This back plate of a small walking robot's torso lies on the rear faces of two hip servos and carries shoulder servos, controller and battery hatch; 20,000 are needed a year. Measured as (across, height) from the middle between the hip axes, it meets hip servos 20 mm wide with 9 mm collars at (±27.5, 0) and screws at ±20.5 and ±34.5, heights −7 and 27; shoulder mounts with M2 threads at ±16 and ±43, heights 38 and 72, and 2.2 mm locating holes at height 67; controller screws at (±22, 32.5 and 70.5); cover screws at (±14.7, 8.4); M3 press-in nuts at (±9, −5.7); and a top plate whose upper face is at 76.5, with threads at ±22.5 and ±42 and 2 mm pegs at ±32, all 4 mm ahead of the servo faces. Wheels turn 1.5 mm behind the hip servos' faces, each hip servo gives 0.73 N m at stall, shared with a front plate, the shoulder servos' leads leave rearward near (±31, 57) and the battery's lead near (0, −3), while the pack rises from below.

The plate must locate many things at once, so I stamp it from 1 mm 5052-H32, with every hole made in one die. Strength is easy: 730 N mm over eight screws, 18.4 mm from their centre, is 5 N each.

- Six drawn collars, 0.8 mm high, give the controller's standoffs and the cover's screws 4 to 4.5 turns of M2 without loose nuts.
- The lower hip screws are countersunk. The wheels pass only 0.5 mm behind the plate, and a pan head would foul them.
- Four half-sheared pegs enter the shoulder mounts and hold them in place while they are screwed.
- The 8.4 mm slot is open below, so the battery's lead rises in it with the pack. The edges of a 10 mm slot would come within 4 mm of the press-in nuts' centres, and an M3 nut needs 4.8 mm, or the edge bulges and the nut holds less. At 8.4 mm the nuts have their 4.8 mm, and the lead's two 2.3 mm wires, 4.6 mm side by side, still pass.
- Two flanges fold over the top plate. Their 2.4 mm holes allow for the bend's scatter.
- Two 11 × 22 mm windows let the shoulder servos' leads out.

The plate is 75 mm wide at the hips, flush with the servos, and 95 mm at the shoulders.

CAD program (build123d, mm):

```python
"""Rear frame, seen from behind: x across and y up from the middle between the hip axes, z rearward; the hip servos' rear faces are at z = 17."""

from build123d import *

HIP_X = 27.5  # hip roll axis from the middle
SHOULDER_Z = 65  # shoulder pitch axis above the hip roll axes
SHOULDER_X = 72  # shoulder roll axis from the middle
T = 1  # all brackets
BEND_R = 1
SCREW_D = 2
CLEAR_D = 2.2
WIDE_D = 2.4  # where a bend lies between two holes that must meet
SUNK_D = 3.2  # countersink for the lower hip screws
PEG_D, PEG_H = 2, 0.6  # half-sheared pegs locate the torso's pieces on each other
COLLAR_H = 0.8  # drawn and tapped M2 collars, as high as the metal gives: 4.5 turns, stronger than the screw
CLINCH_SHANK = 4.2
SERVO_NOSE, SERVO_TAIL, SERVO_W = 10, 30, 20
PLAIN_HALF = 17  # plain case, for plates that pass under the horn
FACE = 22.5  # horn, idler and shoulders from the middle
SCREW_IN = 3  # case screws from the case's sides
CASE_V = SERVO_W / 2 - SCREW_IN
TAIL_HOLES = [(SERVO_TAIL - SCREW_IN, v) for v in (-CASE_V, CASE_V)]
NOSE_HOLES = [(SCREW_IN - SERVO_NOSE, v) for v in (-CASE_V, CASE_V)]
BOSS_D = 9
U_DEPTH = 20  # axis to the outside of a U bracket's web
FRAME_IN = PLAIN_HALF
FRAME_OUT = FRAME_IN + T
FRAME_HALF, FRAME_LOW, FRAME_TOP = 47.5, -10.5, 77.5
FRAME_SIDE = [(37.5, FRAME_LOW), (37.5, 23), (FRAME_HALF, 33.5)]
DECK_Z = FRAME_TOP - 2 * T  # underside of the top plate
SHOULDER_SERVO_X = SHOULDER_X - U_DEPTH - FACE
MOUNT_TAB = 3.5  # frame screws from the servo's faces
MOUNT_ROWS = (SHOULDER_Z + CASE_V, SHOULDER_Z - TAIL_HOLES[0][0])
MOUNT_SCREWS = [(s * (SHOULDER_SERVO_X + a * (PLAIN_HALF - MOUNT_TAB)), z) for s in (-1, 1) for a in (-1, 1) for z in MOUNT_ROWS]
MOUNT_PEG_Z = MOUNT_ROWS[0] - 5
MOUNT_PEGS = [(x, MOUNT_PEG_Z) for x, z in MOUNT_SCREWS if z == MOUNT_ROWS[0]]  # on the rear frame
HIP_SCREWS, HIP_SUNK = ([(s * HIP_X + v, u) for s in (-1, 1) for u, v in holes] for holes in (TAIL_HOLES, NOSE_HOLES))
DECK_SCREWS = [(s * x, 13) for s in (-1, 1) for x in (22.5, 42)]
DECK_PEGS = [(-32, 13), (32, 13)]  # on the top plate, under the rear frame's flanges
TAB_SCREWS = [(-14.7, 8.4), (14.7, 8.4)]
THUMB_SCREWS = [(-9, -5.7), (9, -5.7)]
LEAD_SLOT_W, LEAD_SLOT_TOP = 8.4, 5.5  # for the battery's lead; its edges stay 4.8 from the press-in nuts' centres
BOARD_SCREWS = [(x, y) for x in (-22, 22) for y in (32.5, 70.5)]


def bend(centre, axis, start, length, angle=90, radius=BEND_R):
    """A bend in the sheet: it leaves start and turns about axis; centre is the middle of its length."""
    centre, axis, start = Vector(centre), Vector(axis), Vector(start)
    section = [centre + axis * (a * length / 2) + start * r for a, r in ((-1, radius), (1, radius), (1, radius + T), (-1, radius + T))]
    return Solid.revolve(Face(Wire.make_polygon(section)), angle, Axis(centre, axis))


def rounded(outline, radius=1.0, holes=(), d=CLEAR_D):
    """A sketch of the outline with its screw holes; a corner may carry its own radius as a third number, and 0 leaves it sharp."""
    with BuildSketch() as sketch:
        Polygon(*[corner[:2] for corner in outline], align=None)
        for corner in outline:
            if r := (corner[2] if len(corner) > 2 else radius):
                fillet(sketch.vertices().sort_by_distance((*corner[:2], 0))[0], r)
        if holes:
            with Locations(*holes):
                Circle(d / 2, mode=Mode.SUBTRACT)
    return sketch.sketch


def mirrored(half):
    """The whole outline from its right half, given from below upward; corners keep their radii."""
    return [*half, *((-x, *rest) for x, *rest in reversed(half))]


def collar(at, way):
    """A drawn collar standing on the sheet at that point; its thread is cut out afterwards."""
    return Solid.make_cylinder((SCREW_D + T) / 2, COLLAR_H, Plane(at, z_dir=way))


def half_shear(at, way):
    """A peg that stands on the sheet at that point, and the pit that it leaves in the other face."""
    face = Plane(at, z_dir=way)
    return Solid.make_cylinder(PEG_D / 2, PEG_H, face), Solid.make_cylinder(PEG_D / 2, PEG_H, face.offset(-T))


def countersink(at, way):
    """The room for a countersunk head in the sheet's face at that point; way points into the sheet."""
    return Solid.make_cone(SUNK_D / 2, CLEAR_D / 2, (SUNK_D - CLEAR_D) / 2, Plane(at, z_dir=way))


def frame_plate():
    """What both frames share, seen from outside: the outline, the servos' holes and two flanges over the top plate."""
    left, right, root = 12.5, 46, FRAME_IN - BEND_R
    with BuildPart() as plate:
        with BuildSketch(Plane.XY.offset(FRAME_IN)):
            add(rounded(mirrored([*FRAME_SIDE, (FRAME_HALF, DECK_Z, 0)]), 2))
            with Locations((-HIP_X, 0), (HIP_X, 0)):
                Circle(BOSS_D / 2 + 0.2, mode=Mode.SUBTRACT)
            with Locations(*HIP_SCREWS, *HIP_SUNK):
                Circle(CLEAR_D / 2, mode=Mode.SUBTRACT)
            with Locations(*MOUNT_SCREWS):
                Circle(WIDE_D / 2, mode=Mode.SUBTRACT)
        extrude(amount=T)
        for at in HIP_SUNK:
            add(countersink((*at, FRAME_OUT), (0, 0, -1)), mode=Mode.SUBTRACT)
        for s in (-1, 1):
            add(bend((s * (left + right) / 2, DECK_Z, root), (-1, 0, 0), (0, 0, 1), right - left))
            flange = rounded([(s * left, root, 0), (s * right, root, 0), (s * right, 9.7), (s * (left + 3), 9.7), (s * left, 12.7)], 1, [hole for hole in DECK_SCREWS if hole[0] * s > 0], WIDE_D)
            extrude(Plane.XZ.offset(-FRAME_TOP) * flange, T, dir=(0, -1, 0))
    return plate.part


def lead_slot():
    """Open below, so that the battery's lead rises in it as the pack goes in."""
    with BuildSketch() as slot:
        with Locations((0, FRAME_LOW)):
            SlotOverall(2 * (LEAD_SLOT_TOP - FRAME_LOW), LEAD_SLOT_W, rotation=90)
    return slot.sketch


with BuildPart() as frame:
    add(frame_plate())
    for x, y in TAB_SCREWS + BOARD_SCREWS:
        add(collar((x, y, FRAME_IN), (0, 0, -1)))
    with Locations(*[(x, y, FRAME_IN) for x, y in TAB_SCREWS + BOARD_SCREWS]):
        Cylinder(SCREW_D / 2, 4 * T, mode=Mode.SUBTRACT)
    with BuildSketch(Plane.XY.offset(FRAME_IN)):
        add(lead_slot())
        with Locations(*THUMB_SCREWS):  # for self-clinching nuts M3
            Circle(CLINCH_SHANK / 2)
        with Locations((-33, 53), (33, 53)):  # for the shoulder servos' leads
            RectangleRounded(11, 22, 2)
    extrude(amount=T, mode=Mode.SUBTRACT)
    for at in MOUNT_PEGS:
        peg, pit = half_shear((*at, FRAME_IN), (0, 0, -1))
        add(peg)
        add(pit, mode=Mode.SUBTRACT)
    with BuildSketch(Plane.XZ.offset(-FRAME_TOP)):
        with Locations(*DECK_PEGS):
            Circle(CLEAR_D / 2)
    extrude(amount=T, mode=Mode.SUBTRACT)

result = frame.part
```
